In a ball launcher, a gear motor turns a star-shaped rotor from below. This part joins the two. All heights are in mm above the motor's mounting face.

- Motor shaft: 6 mm with a flat, 5.5 across it; the flat runs from 3 to the shaft's end at 14.
- Rotor: a six-sided socket, 14.4 across flats at 17, narrowing to 14.2 at its web at 27.6. It must rest at that height and lift off without tools once the screw above it is out.
- An M4 screw comes down through the rotor's web on the axis and reaches 20.5.
- Motor screws: heads 5.6 across, 12 from the axis, tops at 5.2.
- Torque: 1 N m in use, 1.2 N m in a jam, both ways.
- 5,000 a year.

A 14 mm hexagon fits the rotor's socket with 0.1 to 0.2 mm a side and needs no milling if it comes from hexagon bar. Free-cutting brass suits that: boring and tapping along the axis take one chucking on a lathe.

The hub is 24 mm long. Its bore is 10.4 mm deep, and the floor sits on the shaft's end, so the hub's top lands at 27.6 mm without any setting. An M4 thread runs on through the top for the rotor's screw, which engages for 7 mm.

A second M4 hole, 5 mm above the hub's lower end, takes a set screw onto the shaft's flat. In a jam the screw's end, 1.25 mm in radius, carries 1.2 / 0.00125 = 960 N, and 4 mm of brass wall gives its thread length. The corners reach 8.1 mm from the axis and pass the motor's screw heads by 1.1 mm. Both ends are chamfered, so the rotor drops on easily.

The part in FreeCAD (millimetres):

```python
"""Feed hub. The floor of its bore sits on the shaft's end, and a set screw holds it on the flat. Its hexagon drives the rotor, which lifts off.
Z = 0 is the hub's lower end, 3.6 mm above the motor's mounting face."""

import math
import FreeCAD as App
import Part
from FreeCAD import Vector

M4 = (4, 0.7)
ROTOR_Z = (66, 77)
FEED_SHAFT = 6
FEED_OUT = 14
FEED_HUB = (14, 24, 5)
ROTOR_WEB = 2.4
FEED_Z = 47

FEED_HUB_Z = ROTOR_Z[1] - ROTOR_WEB - FEED_HUB[1]
FEED_HUB_CHAMFER, FEED_HUB_BORE = 1, FEED_Z + FEED_OUT - FEED_HUB_Z

(flats, length, screw_z), thread, r = FEED_HUB, M4[0], FEED_SHAFT / 2
corner = flats / math.sqrt(3)

points = [Vector(corner * math.cos(math.radians(a)), corner * math.sin(math.radians(a)), 0) for a in range(0, 360, 60)]
hub = Part.Face(Part.makePolygon(points + points[:1])).extrude(Vector(0, 0, length))

# 45 degree cones chamfer the hexagon's corners; their seams lie over a flat, clear of the corners
narrow = corner - FEED_HUB_CHAMFER
for cone in (Part.makeCone(narrow, narrow + length, length), Part.makeCone(narrow + length, narrow, length)):
    cone.rotate(Vector(0, 0, 0), Vector(0, 0, 1), 30)
    hub = hub.common(cone)

hub = hub.cut(Part.makeCylinder(r, FEED_HUB_BORE))
hub = hub.cut(Part.makeCone(r + 0.4, r, 0.4))
hub = hub.cut(Part.makeCylinder(thread / 2, length))
hub = hub.cut(Part.makeCylinder(thread / 2, flats, Vector(0, 0, screw_z), Vector(0, 1, 0)))

result = hub.removeSplitter()
Part.show(result)
```
